The forearm of a heavy robot joins the elbow housing to the reducer that rolls the wrist. The elbow drive has little torque to spare, so weight matters.

Distances run forward from the elbow's joint face.
- Elbow: bore 150 H7, 8 mm deep; twelve M12 on a 240 mm circle; a 10 mm dowel at its top.
- Reducer: joint face at 567; spigot 190, reaching 34 back; flange 236; twelve M10 on a 218 mm circle.
- A turning tube, 54 mm across, runs along the axis.
- The reducer's input has a 68 mm sealing surface from 503 to 532. Its grease must stay at the front, with an outlet for an M12 plug.
- A conduit holder stands on top at 350, 92 above the axis, on two M6 set 44 apart crosswise.
- Bending up to 10,000 N m, torque up to 3,000 N m.
- It must come off its seat in service.
- 1,500 a year.

Bending and torque together call for a closed round tube, and weight for aluminium. A cored sand casting in A356 gives tube, flanges and bulkhead in one piece.

The waist is 150 to 152 mm outside and 124 inside. At its smallest, 10,000 N m / 177,000 mm³ = 57 MPa. The core also clears the 54 mm tube by 35 mm all round.

The rear flange is 286 mm across and 30 thick, with 28 left under the screw heads. In front of it the body narrows, which leaves room for the M12 heads. A 149.86 mm spigot centres it, and the dowel hole has 0.3 mm of play, since it only sets the angle. Three M8 jacking threads push the flange off.

At the front, a 240 mm flange takes the reducer in a 190 H7 seat, 36 deep. A 14 mm bulkhead behind it holds an 85 mm lip seal, so the long tube stays free of grease. The outlet is drilled just in front of the bulkhead. Only the ends, the seal's seat, the holder's threads and the outlet are machined.

The part in CadQuery (millimetres):

```python
"""Forearm. x runs forward along its axis, and z up; the elbow's joint face is at x = 245."""

import cadquery as cq

STOCK = 3  # machining allowance of castings
LEAD = 0.8  # lead-in of seats and spigots
EASY_PLAY = 0.14
CLOCKING = 0.3  # room round a dowel that only clocks a large pilot

J4_SPIGOT_D, J4_BACK = 190, 34
ELBOW_FRONT = 245
ROOT_D, ROOT_T, ROOT_SPIGOT, J4_X, NOSE_D = 286, 28, 150, 812, 240
SEAL_D, SEAL_T, BULKHEAD_X = 85, 10, J4_X - J4_BACK - 18  # it shuts the J4 reducer's grease room
HOLDER_AT = (595, 0, 92)
PORT_AT = (J4_X - J4_BACK - 10, NOSE_D / 2 - 2, 0)


def turned(points):
    """Revolves a profile of (radius, x) or (radius, x, fillet radius) about the x axis."""
    corners = [p[:2] for p in points]
    sketch = cq.Sketch().polygon([*corners, corners[0]])
    for r, x, radius in (p for p in points if len(p) == 3):
        sketch.reset().vertices(cq.selectors.NearestToPointSelector((r, x, 0))).fillet(radius)
    sketch.reset()
    plane = cq.Plane((0, 0, 0), (0, 0, -1), (0, -1, 0))
    return cq.Workplane(plane).placeSketch(sketch).revolve(360, (0, 0, 0), (0, 1, 0))


def facing(x0, x1, d, spigot=0):
    """What a machined face takes away; a spigot may stand in its middle."""
    return turned([(spigot / 2, x0), (d / 2, x0), (d / 2, x1), (spigot / 2, x1)])


def seat(x, d, depth):
    """A machined bore that runs back from a face at x."""
    return turned([(0, x), (0, x - depth), (d / 2, x - depth), (d / 2, x - LEAD), (d / 2 + LEAD, x)])


def blind_holes(spots, d, depth, core, deep):
    """Blind holes that run down from the workplane, with the drill's point at their end."""
    profile = [(0, 0), (0, -deep - 0.3 * core), (core / 2, -deep)]
    if core < d:
        profile.append((core / 2, -depth))
        profile.append((d / 2, -depth))
    profile.append((d / 2, 0))
    tool = cq.Workplane("XZ").polyline(profile).close().revolve(360, (0, 0, 0), (0, 1, 0)).val()
    return spots.eachpoint(lambda place: tool.moved(place), True)


# casting
root, nose, floor = ELBOW_FRONT - STOCK, J4_X + STOCK, J4_X - J4_BACK - 2 + STOCK
forearm = turned([
    (62, root - 6), (78, root - 6), (78, root), (ROOT_D / 2, root),
    (ROOT_D / 2, root + ROOT_T + 5, 4), (103, root + ROOT_T + 5, 4), (101, 318, 60), (82, 372, 70), (81, 452, 20), (76, 464, 20),
    (75, 690, 120), (99, 764, 30), (NOSE_D / 2, 782, 4), (NOSE_D / 2, nose),
    (92, nose), (92, floor), (84, floor - 2), (82, BULKHEAD_X, 4), (39, BULKHEAD_X),
    (39, BULKHEAD_X - 14), (79, BULKHEAD_X - 14, 6), (62, 695, 100), (62, 380, 70), (84, 315, 30), (84, 276, 10), (62, 266, 4),
])
holder_pad = (
    cq.Workplane("XY", origin=HOLDER_AT)
    .rect(44, 62)
    .extrude(-26)
    .edges("|Z")
    .fillet(10)
)
port_boss = cq.Workplane("XZ", origin=PORT_AT).circle(12).extrude(24)
forearm = forearm.union(holder_pad).union(port_boss)

# machined faces and seats
forearm = (
    forearm
    .cut(facing(ELBOW_FRONT - 11, ELBOW_FRONT - 6, ROOT_SPIGOT + 16))
    .cut(facing(ELBOW_FRONT - 8, ELBOW_FRONT, ROOT_D + 8, ROOT_SPIGOT - EASY_PLAY))
    .cut(facing(J4_X, J4_X + STOCK + 2, NOSE_D + 8))
    .cut(seat(J4_X, J4_SPIGOT_D, J4_BACK + 2))
    .cut(seat(BULKHEAD_X, SEAL_D, SEAL_T))
)

# tapped grease port, M12
port = cq.Workplane("XZ", origin=PORT_AT)
forearm = forearm.cut(port.circle(10.2 / 2).extrude(36))
forearm = forearm.cut(cq.Workplane("XZ", origin=PORT_AT).circle(12 / 2).extrude(10))

# root flange: jacking holes, M12 bolts with spot faces, and a dowel
jacking_holes = (
    cq.Workplane("YZ", origin=(ELBOW_FRONT, 0, 0))
    .polarArray(131, 30, 360, 3)
    .circle(8 / 2)
    .extrude(ROOT_T + 3)
)
root_bolts = (
    cq.Workplane("YZ", origin=(ELBOW_FRONT - 1, 0, 0))
    .polarArray(120, 15, 360, 12)
    .circle(13.5 / 2)
    .extrude(ROOT_T + 1)
)
spot_faces = (
    cq.Workplane("YZ", origin=(ELBOW_FRONT + ROOT_T, 0, 0))
    .polarArray(120, 15, 360, 12)
    .circle(20 / 2)
    .extrude(STOCK + 1)
)
root_face = cq.Workplane(cq.Plane((ELBOW_FRONT, 0, 0), (0, 1, 0), (-1, 0, 0)))
root_dowel = blind_holes(root_face.pushPoints([(0, -120)]), 10 + CLOCKING, 13, 10 + CLOCKING, 13)
forearm = forearm.cut(jacking_holes).cut(root_bolts).cut(spot_faces).cut(root_dowel)

# tapped holes for the J4 reducer's case, M10, and for the holder, M6
j4_case = cq.Workplane("YZ", origin=(J4_X, 0, 0)).polarArray(109, 15, 360, 12)
holder_bolts = cq.Workplane("XY", origin=HOLDER_AT).pushPoints([(0, 22), (0, -22)])
forearm = forearm.cut(blind_holes(j4_case, 10, 22, 8.5, 25))
forearm = forearm.cut(blind_holes(holder_bolts, 6, 11, 5, 13))

result = forearm
```
